Each leg of a 29 kg spraying drone needs a joint to the flat underside of its frame. The frame offers two 5.5 mm holes, 40 mm apart in the plane of the leg's lean, for M5 screws from above that can reach 8.5 mm below it. With the inner hole at the underside as datum, the centre of the leg's top end lies 31.4 mm outboard and 59.4 mm down; the leg is a 22 mm tube with a 1 mm wall and leans outward by 19°. In a hard landing its foot, 204 mm outboard of the datum, takes up to 408 N upward, and the ground may give no sideways grip. A cable of up to 5 mm runs down past the joint and needs holding there. The place is wet with rain and spray. Make 400 a year.

The landing load bends the joint: 408 N at 173 mm gives 71 N·m at the leg's top. A spigot inside the tube carries it, 19.7 mm outside, 14 mm bore and 28 mm long. Its section modulus is 559 mm³, so the stress is 126 MPa, about half the yield of 6061-T6. The tube is bonded on, and a 4 mm cross pin backs the bond. The pin lies across the bending plane, so its hole is at the neutral axis.

Above a 22 mm square neck the bracket opens into a fork 14 mm thick, with one prong under each screw. The space between the prongs carries little and is left out. About the middle of the screws the moment is 75 N·m, or some 1,880 N at each over their 40 mm. Each prong is tapped M5 more than 10 mm deep.

A 4 mm hole through the fork takes a push-in cable tie. The shape is milled from both flanks, then the spigot; at 400 a year a casting tool would not pay.

CAD program (build123d, mm):

```python
"""Leg bracket. The origin is the centre of the leg's top end; z runs up along the leg and x outboard across it.
Places in the front view count from the craft's middle and the ground: there the brief's datum, the inner hole at the underside, is (120, 571.5)."""

from math import radians, sin, tan
from build123d import *

Y = Vector(0, 1, 0)
Z = Vector(0, 0, 1)
CUT = Mode.SUBTRACT
PITCH = {3: 0.5, 4: 0.7, 5: 0.8}  # ISO metric coarse
TUBE_GAP = 0.3
LEAD_IN = 0.5
PIN_PRESS = 0.02
ARM_Z = 592
HALF_H = 19
PLATE_T = 1.5
BELLY = HALF_H + PLATE_T
CROSS_PIN = 4
SPLAY = 19
SKID_X = 324
LEG_D = 22
LEG_WALL = 1
LEG_TOP = 530
SPIGOT_L = 28
SPIGOT_BORE = 14
SKID_Z, LEG_SPIGOT = LEG_D / 2, LEG_D - 2 * LEG_WALL - TUBE_GAP
LEG_BOLTS = (120, 160)
BRACKET_T = 14
BRACKET_NECK = 6
TIE_AT = (138, 534)


def on_bracket(x, z):
    """A place in the front view, across and along the leg from its top."""
    v = Vector(x - SKID_X, z - SKID_Z).rotate(Axis.Z, -SPLAY)
    return v.X, v.Y - LEG_TOP


def outline(points):
    """A flat face through corners (x, y) or (x, y, radius)."""
    corners, edges = [], []
    for before, here, after in zip(points[-1:] + points[:-1], points, points[1:] + points[:1]):
        p = Vector(*here[:2])
        a, b = ((Vector(*q[:2]) - p).normalized() for q in (before, after))
        r, half = (here[2] if len(here) > 2 else 0), radians(a.get_angle(b)) / 2
        corners.append((p + a * (r / tan(half)), p + (a + b).normalized() * (r / sin(half) - r), p + b * (r / tan(half)), r))
    for (start, middle, end, r), following in zip(corners, corners[1:] + corners[:1]):
        if r:
            edges.append(Edge.make_three_point_arc(start, middle, end))
        if (following[0] - end).length > 1e-6:
            edges.append(Edge.make_line(end, following[0]))
    return Face(Wire(edges))


def rectangle(x0, x1, y0, y1, r=0):
    return outline([(x0, y0, r), (x1, y0, r), (x1, y1, r), (x0, y1, r)])


def plan(face, z0, z1, mode=Mode.ADD):
    extrude(face.moved(Pos(Z=z0)), z1 - z0, dir=Z, mode=mode)


def side(face, y0, y1, mode=Mode.ADD):
    """Extrudes a face drawn in x and z."""
    extrude(face.moved(Pos(Y=y0) * Rot(X=90)), y1 - y0, dir=Y, mode=mode)


def block(x0, x1, y0, y1, z0, z1, mode=Mode.ADD):
    plan(rectangle(x0, x1, y0, y1), z0, z1, mode)


def turned(profile, mode=Mode.ADD):
    """Revolves (diameter, z) corners about z."""
    revolve(outline([(d / 2, *rest) for d, *rest in profile]).moved(Rot(X=90)), Axis.Z, mode=mode)


def rod(d, start, way, length, mode=Mode.ADD):
    add(Solid.make_cylinder(d / 2, length, Plane(Vector(start), z_dir=way)), mode=mode)


def hole(d, start, way, depth):
    rod(d, start, way, depth, CUT)


def tap_depths(d, grip):
    """Depth of thread and of drill for a screw that goes in by grip."""
    return grip + 1.6 * PITCH[d], grip + 3.3 * PITCH[d]


def tapped(d, start, way, grip):
    thread, drill = tap_depths(d, grip)
    hole(d, start, way, thread)
    hole(d - PITCH[d], start, way, drill)


BRACKET_TOP = ARM_Z - BELLY


def bracket_holes():
    down = -Z.rotate(Axis.Y, SPLAY)
    return [((u, 0, s), tuple(down)) for u, s in (on_bracket(x, BRACKET_TOP) for x in LEG_BOLTS)]


BRACKET_EYE = on_bracket(*TIE_AT)

(inner, outer), half = LEG_BOLTS, LEG_D / 2
fork = [(outer + 11, 542, 6), (outer + 11, BRACKET_TOP, 0), (outer - 8, BRACKET_TOP, 0), (outer - 8, 546, 8), (inner + 8, 546, 8), (inner + 8, BRACKET_TOP, 0), (inner - 10, BRACKET_TOP, 0), (inner - 10, 553, 6)]
shape = outline([(-half, 0), (half, 0), (half, BRACKET_NECK + 3, 6), *((*on_bracket(x, z), r) for x, z, r in fork), (-half, BRACKET_NECK + 3, 6)])
with BuildPart() as bracket:
    side(shape, -BRACKET_T / 2, BRACKET_T / 2)
    block(-half, half, -half, half, 0, BRACKET_NECK)
    turned([(SPIGOT_BORE, 0), (LEG_SPIGOT, 0), (LEG_SPIGOT, LEAD_IN - SPIGOT_L), (LEG_SPIGOT - 2 * LEAD_IN, -SPIGOT_L), (SPIGOT_BORE, -SPIGOT_L)])
    hole(CROSS_PIN - PIN_PRESS, (0, -half, -SPIGOT_L / 2), Y, LEG_D)
    hole(4, (BRACKET_EYE[0], -half, BRACKET_EYE[1]), Y, LEG_D)  # for a cable tie
    for mouth, way in bracket_holes():
        tapped(5, mouth, way, 9)

result = bracket.part
```
